This is the outdoor skin of a turning ball-thrower tower, 400 a year. Heights are above its floor; y is back from the throwing pivot, at height 187 mm. M4 threads wait in the floor at (±34, −26) and (±102, 225), and in the frame's rear face, y 294.5, at x ±50, heights 29, 75, 151 and 355. Balls of 75.5 mm leave forward at 0 to 50°. M12 cameras look ahead at heights 362 and 394, 31° sideways at 135, and from both rear corners at 135. Two 77 by 11 mm lights sit 55.5° sideways at 223. The back takes a 60 mm fan at 247, an M16 switch at 307 and a relay box through heights 49 to 165; an M16 stop button sits in the left rear corner at 377. A bowl covers the top at 417, with a 6 mm sponge seal under its edge, and the 172 mm wide frame enters from below, with gearmotors that stand out to 103.5 mm left of the middle.

The shell needs stiff, turned-in rims at top and bottom, which would trap a moulding core. I rotomould it closed in HDPE with a 3.5 mm wall, then rout the openings.

The plan is 244 by 353 mm: a half-round front of 122 mm radius, flat flanks and bevelled rear corners that give the rear cameras and the stop button their faces. The front stands 54 mm ahead of the pivot, so at 50° the ball's line has climbed 64 mm there; a slot of 82 by 179 mm passes the largest ball with about 2 mm to spare.

Sun moves HDPE. Over 413 mm and 30 °C it grows 413 × 30 × 0.00015 = 1.9 mm. The rear holes are therefore 12 mm, round 8 mm sleeves, and the rim stops 4 mm below the bowl. Cameras sit in shallow recesses, each with a notch that sets its angle. A waist, 6 mm deep, takes the lights.

CAD program (CadQuery, mm):

```python
"""Tower shell. The floor from which the brief counts heights is at z = 133 here, and the throwing pivot at y = -113; the front faces -y, and +x is left."""

import math
import cadquery as cq

DECK_Z = 112
DECK_T = 4
DECK_TOP = DECK_Z + DECK_T
RING_H = 14
TOWER_R, NOSE_Y, FLANK_Y, BACK_Y, BACK_X = 122, -45, 145, 186, 92
FLOOR_Z = DECK_TOP + RING_H
FLOOR_T = 3
SHELL_Z, SHELL_TOP, SHELL_WALL, SHELL_EDGE, BACK_ROUND = FLOOR_Z + FLOOR_T, 546, 3.5, 6, 12
WAIST_LOW, WAIST_HIGH, WAIST_RAMP, WAIST_DEPTH, WAIST_TURN_Z, WAIST_BLEND = 305, 408, 14, 6, 451, 8
SLOT_W, SLOT_LOW, SLOT_HIGH = 82, 267, 446
LIGHT_Z = 356
LIGHT_H = 11
LIGHT_L = 77
LIGHT_ANGLE = 55.5
LIGHT_SLOT = (LIGHT_L - 1.5, LIGHT_H - 1.5)
EYE_Z, EYE_ANGLE, DISH_D, DISH_DEPTH, DISH_SLOPE = 268, 31, 29, 3.4, 27
RECESS_W, RECESS_LOW, RECESS_DEPTH, RECESS_SLOPE, TOP_LENS_Z = 32, 478, 3.4, 45, (527, 495)
REAR_DISH_D, BUTTON_Z = 24, 510
CAMERA_THREAD, BUTTON_THREAD, CAMERA_KEY = 12, 16, 3
TOP_RIM, BOTTOM_RIM = 12.5, 11
SHELL_SCREWS = [(s * x, y) for s in (1, -1) for x, y in ((34, -139), (102, 112))]
SWITCH_Z = 440
FAN_Z = 380
FAN_PITCH = 50
OUTLET_D = 10
OUTLET_PCD = 42
OUTLETS = 10
BACK_SLEEVE_HOLE = 12
FOOT_SLEEVE_HOLE = 8
HATCH_W = 76
HATCH_Z = (182, 298)
FRAME_X = 64
FRAME_T = 2.5
FRAME_OUT = FRAME_X + FRAME_T
BACK_SCREW_X = 50
HANDLE_SCREWS_Z, DOCK_SCREWS_Z = (162, 488), (208, 284)


def sin(degrees):
    return math.sin(math.radians(degrees))


def cos(degrees):
    return math.cos(math.radians(degrees))


def tan(degrees):
    return math.tan(math.radians(degrees))


def inset(corners, by):
    """Corners (x, y) of an anticlockwise outline moved inward."""
    points, moved = [cq.Vector(*c) for c in corners], []
    for k, p in enumerate(points):
        a, b = (p - points[k - 1]).normalized(), (points[(k + 1) % len(points)] - p).normalized()
        q = p + cq.Vector(0, 0, 1).cross(a + b) * (by / (1 + a.dot(b)))
        moved.append((q.x, q.y))
    return moved


def polar(r, angle, centre=(0, 0)):
    return centre[0] + r * cos(angle), centre[1] + r * sin(angle)


def ring_of(pcd, count, start=0, centre=(0, 0)):
    return [polar(pcd / 2, start + 360 * k / count, centre) for k in range(count)]


def tower_block(height, by=0, back_round=None, z=0):
    """The tower's outline, moved inward and extruded up from height z: a half round nose, flat flanks and bevelled rear corners."""
    half = [(TOWER_R, NOSE_Y - by), (TOWER_R, FLANK_Y), (BACK_X, BACK_Y)]
    corners, r = inset(half + [(-x, y) for x, y in reversed(half)], by), TOWER_R - by
    return (
        cq.Workplane("XY", origin=(0, 0, z))
        .polyline(corners)
        .threePointArc((0, NOSE_Y - r), (r, NOSE_Y))
        .close()
        .extrude(height)
        .edges("|Z")
        .edges("not <Y")
        .fillet(back_round or BACK_ROUND - by)
    )


def nose_plane(angle, z, r=TOWER_R):
    """On the round nose, angle degrees to the left of the front; its z points outward and its y up."""
    return cq.Plane(
        origin=(r * sin(angle), NOSE_Y - r * cos(angle), z),
        xDir=(cos(angle), sin(angle), 0),
        normal=(sin(angle), -cos(angle), 0),
    )


def facet_plane(side, z):
    """In the middle of a bevelled rear corner; its z points outward and its y up."""
    out = cq.Vector(side * (BACK_Y - FLANK_Y), TOWER_R - BACK_X, 0).normalized()
    return cq.Plane(
        origin=(side * (TOWER_R + BACK_X) / 2, (FLANK_Y + BACK_Y) / 2, z),
        xDir=cq.Vector(0, 0, 1).cross(out),
        normal=out,
    )


FRONT_DISHES = [nose_plane(side * EYE_ANGLE, EYE_Z) for side in (1, -1)]
REAR_DISHES = [facet_plane(1, EYE_Z), facet_plane(-1, EYE_Z), facet_plane(1, BUTTON_Z)]
TOP_LENSES = [nose_plane(0, z, TOWER_R - RECESS_DEPTH) for z in TOP_LENS_Z]
LIGHTS = [nose_plane(side * LIGHT_ANGLE, LIGHT_Z) for side in (1, -1)]
BACK = cq.Plane(origin=(0, BACK_Y, 0), xDir=(-1, 0, 0), normal=(0, 1, 0))
BACK_SCREWS = [(x, z) for z in HANDLE_SCREWS_Z + DOCK_SCREWS_Z for x in (BACK_SCREW_X, -BACK_SCREW_X)]
FAN_SCREWS = ring_of(FAN_PITCH * math.sqrt(2), 4, 45, (0, FAN_Z))
LENS_PLANES, KEY_AT = FRONT_DISHES + TOP_LENSES + REAR_DISHES[:2], (0, -CAMERA_THREAD / 2)
BACK_HOLES = [(BACK_SLEEVE_HOLE, BACK_SCREWS), (3.5, FAN_SCREWS), (BUTTON_THREAD + 0.3, [(0, SWITCH_Z)]),
              (OUTLET_D, ring_of(OUTLET_PCD, OUTLETS, 90, (0, FAN_Z)))]


def waist_section(wall):
    """Across the waist, as (distance from the nose's axis, height); only the outer skin has a blended floor."""
    floor, out = TOWER_R - WAIST_DEPTH, 2
    run = out * WAIST_RAMP / WAIST_DEPTH
    corners = inset([(TOWER_R + out, WAIST_HIGH + run), (floor, WAIST_HIGH - WAIST_RAMP), (floor, WAIST_LOW + WAIST_RAMP),
                     (TOWER_R + out, WAIST_LOW - run)], -wall)
    section = cq.Sketch().polygon(corners + corners[:1])
    return section if wall else section.vertices("<X").fillet(WAIST_BLEND)


def waist_tool(wall):
    """Round the nose, then in a quarter turn up each flank to the top."""
    section = waist_section(wall)
    side = cq.Workplane("XZ", origin=(0, NOSE_Y, 0)).placeSketch(section)
    upright = cq.Plane(origin=(0, NOSE_Y + WAIST_TURN_Z, WAIST_TURN_Z), xDir=(1, 0, 0), normal=(0, 0, -1))
    return (
        side.revolve(90, (0, WAIST_TURN_Z, 0), (1, WAIST_TURN_Z, 0))
        .union(cq.Workplane(upright).placeSketch(section).extrude(-(SHELL_TOP - WAIST_TURN_Z + 10)))
        .mirror("YZ", union=True)
        .union(side.revolve(180, (0, 0, 0), (0, -1, 0)))
    )


def tower_body(wall):
    """The tower as a closed solid, less a wall all round."""

    def is_crease(edge):
        p = edge.positionAt(0.5)
        on_skin = abs(math.hypot(p.x, min(p.y - NOSE_Y, 0)) - TOWER_R + wall) < 0.01
        in_waist = WAIST_LOW - 5 < p.z < SHELL_TOP - wall - 1 and p.y < FLANK_Y - 20
        is_seam = edge.geomType() == "LINE" and abs(p.y - NOSE_Y) < 0.01
        return in_waist and on_skin and not is_seam

    body = (
        tower_block(SHELL_TOP - SHELL_Z - 2 * wall, wall, z=SHELL_Z + wall)
        .cut(waist_tool(wall))
        .edges()
        .filter(is_crease)
        .fillet(WAIST_BLEND - wall)
        .faces("|Z")
        .edges()
        .fillet(SHELL_EDGE - wall)
    )
    for plane, d in [(p, DISH_D) for p in FRONT_DISHES] + [(p, REAR_DISH_D) for p in REAR_DISHES]:
        floor, depth = d / 2 + wall * tan(DISH_SLOPE / 2), DISH_DEPTH + 0.5
        dish = cq.Solid.makeCone(floor, floor + depth / tan(DISH_SLOPE), depth, cq.Vector(0, 0, -DISH_DEPTH - wall))
        body = body.cut(dish.moved(plane.location))

    grow, depth = wall * tan(RECESS_SLOPE / 2), RECESS_DEPTH + 0.5
    outlines = []
    for up in (0, depth):
        w = RECESS_W / 2 + grow + up / tan(RECESS_SLOPE)
        outlines.append(
            cq.Workplane(nose_plane(0, RECESS_LOW + RECESS_W / 2, TOWER_R - RECESS_DEPTH + up - wall))
            .moveTo(-w, 0)
            .threePointArc(polar(w, 225), (0, -w))
            .threePointArc(polar(w, 315), (w, 0))
            .lineTo(w, 90)
            .lineTo(-w, 90)
            .close()
            .val()
        )
    return body.cut(cq.Solid.makeLoft(outlines, True))


def bottom_opening(height):
    """Wide enough to pass over the frame, with four tabs for the screws."""
    frame = (
        cq.Workplane("XY", origin=(0, BACK_Y - SHELL_WALL - 9.5, SHELL_Z))
        .rect(2 * FRAME_OUT + 12, 20)
        .extrude(height)
        .edges("|Z")
        .fillet(5)
    )
    tabs = (
        cq.Workplane("XY", origin=(0, 0, SHELL_Z))
        .pushPoints([(x + 4 * x / 100, y - 4 * (y < 0)) for x, y in SHELL_SCREWS])
        .circle(12)
        .extrude(height)
    )
    return (
        tower_block(height, BOTTOM_RIM, 10, SHELL_Z)
        .union(frame)
        .cut(tabs)
        .edges("|Z")
        .filter(lambda e: min(math.dist((e.Center().x, e.Center().y), at) for at in SHELL_SCREWS) < 18)
        .fillet(5)
    )


def hatch_opening():
    """In the back; the relay box goes in through it."""
    return (
        cq.Workplane(BACK)
        .center(0, sum(HATCH_Z) / 2)
        .rect(HATCH_W, HATCH_Z[1] - HATCH_Z[0])
        .extrude(-2 * SHELL_WALL)
        .edges("|Y")
        .fillet(10)
    )


shell = (
    tower_body(0)
    .cut(tower_body(SHELL_WALL))
    .cut(tower_block(2 * SHELL_WALL, TOP_RIM, 10, SHELL_TOP - 2 * SHELL_WALL))
    .cut(bottom_opening(SHELL_EDGE + 1))
    .cut(
        cq.Workplane("XY", origin=(0, 0, SHELL_Z))
        .pushPoints(SHELL_SCREWS)
        .circle(FOOT_SLEEVE_HOLE / 2)
        .extrude(SHELL_EDGE + 1)
    )
    .cut(
        cq.Workplane(nose_plane(0, (SLOT_LOW + SLOT_HIGH) / 2))
        .slot2D(SLOT_HIGH - SLOT_LOW, SLOT_W, 90)
        .extrude(-30)
    )
)
for plane in LIGHTS:
    shell = shell.cut(cq.Workplane(plane).slot2D(*LIGHT_SLOT).extrude(-25))
for plane in FRONT_DISHES + TOP_LENSES + REAR_DISHES:
    thread = BUTTON_THREAD if plane is REAR_DISHES[-1] else CAMERA_THREAD
    shell = shell.cut(cq.Workplane(plane).circle(thread / 2 + 0.15).extrude(10, both=True))
for plane in LENS_PLANES:  # a notch clocks each camera
    shell = shell.cut(cq.Workplane(plane).center(*KEY_AT).circle(CAMERA_KEY / 2).extrude(10, both=True))
shell = shell.cut(hatch_opening())
for d, places in BACK_HOLES:
    shell = shell.cut(cq.Workplane(BACK).pushPoints(places).circle(d / 2).extrude(-2 * SHELL_WALL))

result = shell
```
